- Job: carries the heel of a tabletop toy figure, so that the foot rolls fore and aft.
- Datum: the flat face where the two halves of the foot meet. The roller's axis is square to it and 3 mm above the table.
- One half has a 2.5 mm through bore, running 2.6 mm back from the datum.
- The other half has a round pocket, 7.2 mm in diameter at the datum and 3.25 mm deep from it, then a 2.5 mm bore through to 5.6 mm. The pocket narrows to 6.9 mm at its floor, and is open below and behind, where the tread comes out.
- The halves are pressed together around the roller, which must turn freely and not fall out.
- Load: at worst the whole figure on one heel, 1.5 N.
- Indoor tables, dust and crumbs.
- 100,000 a year.

The axis height fixes the tread: 3 mm above the table means a 6 mm roller. Under the pocket's wall that leaves 0.6 mm for dust at the datum and 0.4 mm at the floor.

A separate steel axle would be another tiny piece to lose, and 1.5 N doesn't need one. I mould roller and axle together in ABS. The stub on each side is 2.25 mm in diameter, 0.25 mm under its bore, and 2.4 mm long. In the 2.6 mm bore it stays inside the foot's outer face. The bore beyond the pocket is only 2.35 mm long, so there the tip stands out by 0.05 mm when the roller lies against the pocket's floor; it is blunt and touches nothing. Each tip has a 0.4 mm lead-in to find the bore when the halves close.

The tread is 2.75 mm wide, which leaves 0.5 mm of end play in the pocket. Its edges are bevelled by 0.3 mm. The mould parts at mid-width and both halves draw along the axis, with 1° of draft on the tread, so the roller needs no side action.

CAD program (FreeCAD, mm):

```python
"""Heel roller, from the middle of its tread; x runs along its axis.

In the foot that middle stands 1.625 mm from the datum, on the side of the pocket, with 0.25 mm of end play each way.
"""

import math
import FreeCAD as App
import Part
from FreeCAD import Vector

DRAFT = 1                                 # draft of walls
GAP = 0.25                                # running play, on a diameter or end to end
LEAD = 0.4
ROLLER_D = 6
ROLLER_WIDE = 2.75
ROLLER_BORE = 2.5

bevel = 0.3
root = ROLLER_WIDE / 2
tip = root + 2.4
peg_r = (ROLLER_BORE - GAP) / 2
edge_r = ROLLER_D / 2 - (root - bevel) * math.tan(math.radians(DRAFT))

# Half the outline, as (distance along the axis, radius)
half = [
    # The tread narrows from the middle by its draft, with a bevel round its end
    (0, ROLLER_D / 2),
    (root - bevel, edge_r),
    (root, edge_r - bevel),
    # Stubs as short as these are parallel up to their lead-in
    (root, peg_r),
    (tip - LEAD, peg_r),
    (tip, peg_r - LEAD),
    (tip, 0),
]
rows = [(-x, r) for x, r in reversed(half[1:])] + half

points = [Vector(x, r, 0) for x, r in rows]
profile = Part.Face(Part.makePolygon(points + points[:1]))

result = profile.revolve(Vector(0, 0, 0), Vector(1, 0, 0), 360)
Part.show(result)
```
